Flight electronics sit on top of a cargo drone's hub and need a removable cover against rain, sun and knocks.

Datum: hub centre in the plane of the arms, z up, x to the side.
- Hub: an octagon, 188 mm from centre to flats and 218 mm to the diagonal flats. Its top is at z = 35, its underside at z = -35.
- Seal: a foam strip 8 mm thick on the rim of the hub's top, to be squeezed by about a third.
- Electronics: up to z = 59 within x = ±116, y = ±42.
- Four arms at 45° to x, with round collars of 63 mm on z = 0.
- Fixings: M4 threads facing outward at x = ±195, y = ±45, z = -21.
- Air at 20 m/s lifts it with about 40 N.
- -20 to 60 °C.
- Rotor tips pass 380 mm from the centre.
- 100 a year.

A hundred large, thin covers a year justify one simple forming tool, but not an injection mould. The canopy is vacuum-formed in ASA, which stands sunlight, with a 1.8 mm wall. Its sides have 3° of draft and corners of 14 mm, so that it leaves the hollow tool.

The flat deck's inside lies at z = 40.2. That squeezes the 8 mm foam to 5.2 mm, by 35%. Over the electronics the deck rises into a hump, whose ridges stand up to 55 mm over the deck and stiffen the thin sheet.

The skirt ends at z = -40, below the hub, so that water drips off clear of it. Four routed notches, 68 mm wide and open downward, clear the arm collars by 2.5 mm a side and let the canopy lift straight off. Screw holes of 5.5 mm allow for the plastic's expansion.

The model, in build123d:

```python
"""Canopy."""

import math
from build123d import *

ARM_ANGLES = (45, 135, 225, 315)
CANOPY_FLAT, CANOPY_DIAGONAL, CANOPY_CORNER = 198, 227, 14
CANOPY_RIM, CANOPY_DECK, CANOPY_EDGE = -40, 42, 6
CANOPY_WALL, CANOPY_DRAFT, CANOPY_NOTCH = 1.8, 3, 68
CANOPY_SCREW_Y = 45
CANOPY_SCREW_Z = -21
HUMP = [(0, 49, 70, 55, 100, 37, 128, 51, 167), (40, 47, 71, 53, 101, 35, 128, 49, 167), (80, 40, 76, 45, 105, 30, 131, 41, 168),
        (115, 31, 84, 35, 110, 23, 134, 30, 168), (145, 20, 94, 23, 115, 15, 133, 16, 157), (170, 9, 103, 10, 116, 6, 126, 5, 139),
        (190, -3, 104, -3, 107, -3, 110, -3, 113)]
X = Vector(1, 0, 0)


def rod(at, way, d, length):
    """A cylinder that starts at a point and runs along a direction."""
    return Solid.make_cylinder(d / 2, length, Plane(at, z_dir=way))


def drill(at, way, d, depth):
    add(rod(at, way, d, depth), mode=Mode.SUBTRACT)


def outline(plane, corners):
    """A closed outline; a corner is (u, v) or (u, v, radius)."""
    with BuildSketch(plane) as sketch:
        with BuildLine():
            Polyline(*[c[:2] for c in corners], close=True)
        make_face()
        for u, v, radius in [c for c in corners if len(c) == 3]:
            fillet(sketch.vertices().sort_by_distance((u, v))[0], radius)
    return sketch.sketch


def octagon(flat, diagonal, radius, z=0):
    side = diagonal * 2 ** 0.5 - flat
    corners = [(flat, side), (side, flat), (-side, flat), (-flat, side), (-flat, -side), (-side, -flat), (side, -flat), (flat, -side)]
    return outline(Plane.XY.offset(z), [(*c, radius) for c in corners])


def hump_height(x, y):
    """Height of the ribbed hump over the canopy's deck."""
    ys = [row[0] for row in HUMP]
    k = min(max(sum(v <= abs(y) for v in ys) - 1, 0), len(ys) - 2)
    t = (abs(y) - ys[k]) / (ys[k + 1] - ys[k])
    _, crown, x1, h1, x2, h2, x3, h3, foot = [a + (b - a) * t for a, b in zip(HUMP[k], HUMP[k + 1])]
    knots = [(0, crown), (x1, h1), (x2, h2), (x3, h3), (foot + 12, -9)]
    (a, low), (b, high) = next((pair for pair in zip(knots, knots[1:]) if abs(x) <= pair[1][0]), knots[-2:])
    return low + (high - low) * (1 - math.cos(math.pi * (abs(x) - a) / (b - a))) / 2


def hump_section(y, row, inset):
    _, _, x1, _, x2, _, x3, _, foot = row
    xs = [a + (b - a) * k / 4 for a, b in ((0, x1), (x1, x2), (x2, x3), (x3, foot + 3)) for k in range(4)] + [foot + 3]
    points = []
    for x in [-v for v in xs[:0:-1]] + xs:
        across = (hump_height(x + 1, y) - hump_height(x - 1, y)) / 2
        along = (hump_height(x, y + 1) - hump_height(x, y - 1)) / 2
        sink = inset * math.hypot(1, across, along) / (1 + across ** 2)
        points.append(Vector(x + sink * across, y, CANOPY_DECK + hump_height(x, y) - sink))
    a, b = (Vector(p.X, y, CANOPY_DECK - 15) for p in (points[0], points[-1]))
    top = Edge.make_spline(points, parameters=list(range(len(points))))
    return Wire([top, Edge.make_line(points[-1], b), Edge.make_line(b, a), Edge.make_line(a, points[0])])


def canopy_body(inset, below=0):
    """The canopy as a solid, set in by a wall and carried on below its rim."""
    lean = math.tan(math.radians(CANOPY_DRAFT))
    levels = (CANOPY_RIM - below, CANOPY_DECK - inset)
    ins = [inset + (z - CANOPY_RIM) * lean for z in levels]
    with BuildPart() as part:
        extrude(octagon(CANOPY_FLAT - ins[0], CANOPY_DIAGONAL - ins[0], CANOPY_CORNER - ins[0], levels[0]), amount=levels[1] - levels[0], taper=CANOPY_DRAFT)
        fillet(part.faces().sort_by(Axis.Z)[-1].edges(), CANOPY_EDGE - inset)
        stations = [(-row[0], row) for row in HUMP[:0:-1]] + [(row[0], row) for row in HUMP]
        add(Solid.make_loft([hump_section(y, row, inset) for y, row in stations]))
    return part.part


CANOPY_SCREWS = [(s, t * CANOPY_SCREW_Y) for s in (1, -1) for t in (1, -1)]

with BuildPart() as part:
    add(canopy_body(0))
    add(canopy_body(CANOPY_WALL, below=2), mode=Mode.SUBTRACT)
    for angle in ARM_ANGLES:
        with BuildSketch(Plane.YZ.rotated((0, 0, angle)).offset(CANOPY_DIAGONAL - 12)):
            Circle(CANOPY_NOTCH / 2)
            Rectangle(CANOPY_NOTCH, 50, align=(Align.CENTER, Align.MAX))
        extrude(amount=20, mode=Mode.SUBTRACT)
    for side, y in CANOPY_SCREWS:
        drill((side * (CANOPY_FLAT + 1), y, CANOPY_SCREW_Z), -side * X, 5.5, 8)

result = part.part
```
